A stepper motor's rotor must be carried on the end of a ball screw. This part goes between them. Its front end is zero and stands against a shoulder on the screw; a bearing's inner ring, 8.4 mm across, closes it in at 15 mm.

The screw's seat is 5.215 mm across and made of magnetic steel. The rotor has two stacks of steel sheets, 6 mm long each, with a ring magnet 1.5 mm thick between them, magnetised along the axis. The whole pack is centred at 7.5 mm. The sheets have a 9 mm bore with one tab, 2 mm wide, that reaches in to 3.9 mm from the axis. The magnet's bore is 10.5 mm.

All sheets are alike, with 50 teeth, and the tab lies on a line of symmetry. One stack's teeth must face the other's gaps. Torque is 0.29 N m, and the air gap is only 0.07 mm. The magnet's flux must not leak through the screw.

Flux leakage decides the material: 303 stainless is practically non-magnetic, so it keeps most of the magnet's flux out of the steel screw. It also turns and reams well.

The 5.2 mm bore is reamed to H6 and pressed on the 5.215 mm seat. The outside is 8.92 mm, which leaves 0.04 mm a side for the bond under the sheets.

A collar of 10.4 mm in the middle centres the magnet. It is 1.4 mm long, thinner than the magnet, so both stacks bear on the magnet and not on the collar.

Each end has one slot, 2.04 mm wide, for the tabs. The two slots lie 90 degrees apart. With 50 teeth that is 12.5 pitches, which gives the half-tooth offset from a single kind of sheet. The slots' floors are 3.7 mm from the axis, so 1.1 mm of wall remains over the bore. Their round ends run out in the collar, so the slot has its full width under every sheet.

CAD program (CadQuery, mm):

```python
"""Rotor sleeve. One half of the rotor goes on from each end, its tabs in that end's slot. Turned end for end, it sets the same half pitch."""

import cadquery as cq

EDGE = 0.3  # edge break
ROTOR_SEAT_D = 5.2  # the bore, pressed on the screw's 5.215 seat
ROTOR_BORE = 9
SLEEVE_L, SLEEVE_PLAY, SLEEVE_BORE_LEAD = 15, 0.08, 0.2
SLEEVE_COLLAR_D, SLEEVE_COLLAR_L = 10.4, 1.4  # thinner than the magnet, so that both halves lie on the magnet
TAB_SLOT_W, TAB_SLOT_FLOOR = 2.04, 3.7
HALF_TURNS = [0, 90]  # of the front and rear slot: a quarter turn is 12.5 tooth pitches, which sets one half's teeth on the other's gaps
SLEEVE_SEAT_L = (SLEEVE_L - SLEEVE_COLLAR_L) / 2

collar = cq.Workplane("XY", origin=(0, 0, SLEEVE_SEAT_L)).circle(SLEEVE_COLLAR_D / 2).extrude(SLEEVE_COLLAR_L)

sleeve = (
    cq.Workplane("XY")
    .circle((ROTOR_BORE - SLEEVE_PLAY) / 2)
    .extrude(SLEEVE_L)
    .faces("<Z or >Z")
    .edges()
    .chamfer(EDGE)
    .union(collar)
    .faces(">Z")
    .workplane(origin=(0, 0, SLEEVE_L))
    .hole(ROTOR_SEAT_D)
    .faces("<Z or >Z")
    .edges(cq.selectors.RadiusNthSelector(0))
    .chamfer(SLEEVE_BORE_LEAD)
)

for z, turn in zip((0, SLEEVE_L), HALF_TURNS):
    slot = (
        cq.Workplane("YZ", origin=(TAB_SLOT_FLOOR, 0, z))
        .slot2D(2 * SLEEVE_SEAT_L + TAB_SLOT_W, TAB_SLOT_W, 90)
        .extrude(SLEEVE_COLLAR_D)
        .rotate((0, 0, 0), (0, 0, 1), turn)
    )
    sleeve = sleeve.cut(slot)

result = sleeve
```
